- Links a drone's scanner and electronics box to the four soft mounts they hang from.
- Datum: the craft's centre; x forward, y to port.
- Mounts above: at (−5, ±32) and (55, ±32), M4, 8 N/mm each. Their feet are 12 mm square, turned 45°.
- Box below: M4 screws at (12, ±18) and (−42, ±18), through spacers 8 mm across.
- Load: 60 N downward in a 3 g landing, centred near x = 25.
- The plate should bend little compared with the mounts, which sink 1.9 mm under that load.
- Needed: 50 a year.

Stiffness rules here, not strength: if the plate flexed like the mounts, it would spoil their tuning. I laser-cut it from 3 mm 7075-T6.

The front mounts each take about 15 N and act 43 mm ahead of the front box screws. With 50 mm of metal beside the front window, the plate bends about 0.1 mm, a twentieth of the mounts' 1.9 mm. At 2 mm thick it would bend more than 0.3 mm. Stress stays near 13 MPa.

The plate is 124 × 86 mm. A mount's foot, turned 45°, reaches 8.5 mm from its screw, so the front and side edges leave 2.5 mm around it. Two windows, 32 × 36 and 30 × 24 mm, take out metal between the rows of screws. All eight holes are 4.5 mm.

CAD program (build123d, mm):

```python
"""Payload plate."""

from build123d import *

CLEAR = {3: 3.4, 4: 4.5, 6.35: 6.6, 8: 8.2, 10: 10.2}
WINDOW_R = 7
ISOLATORS = [(x, y) for x in (-5, 55) for y in (-32, 32)]
PAYLOAD_PLATE_T = 3
PAYLOAD_PLATE_X, PAYLOAD_PLATE_SIZE, PAYLOAD_WINDOWS = 4, (124, 86), ((38, 32, 36), (-18, 30, 24))
HANGER_X = (12, -42)
HANGER_Y = 18
HANGERS = [(x, side * HANGER_Y) for x in HANGER_X for side in (1, -1)]


def through_holes(d, points):
    with Locations(*points):
        Hole(d / 2)


with BuildPart() as plate:
    with BuildSketch():
        with Locations((PAYLOAD_PLATE_X, 0)):
            RectangleRounded(*PAYLOAD_PLATE_SIZE, WINDOW_R)
        for x, length, width in PAYLOAD_WINDOWS:
            with Locations((x, 0)):
                RectangleRounded(length, width, WINDOW_R, mode=Mode.SUBTRACT)
    extrude(amount=PAYLOAD_PLATE_T)
    through_holes(CLEAR[4], ISOLATORS + HANGERS)

result = plate.part
```
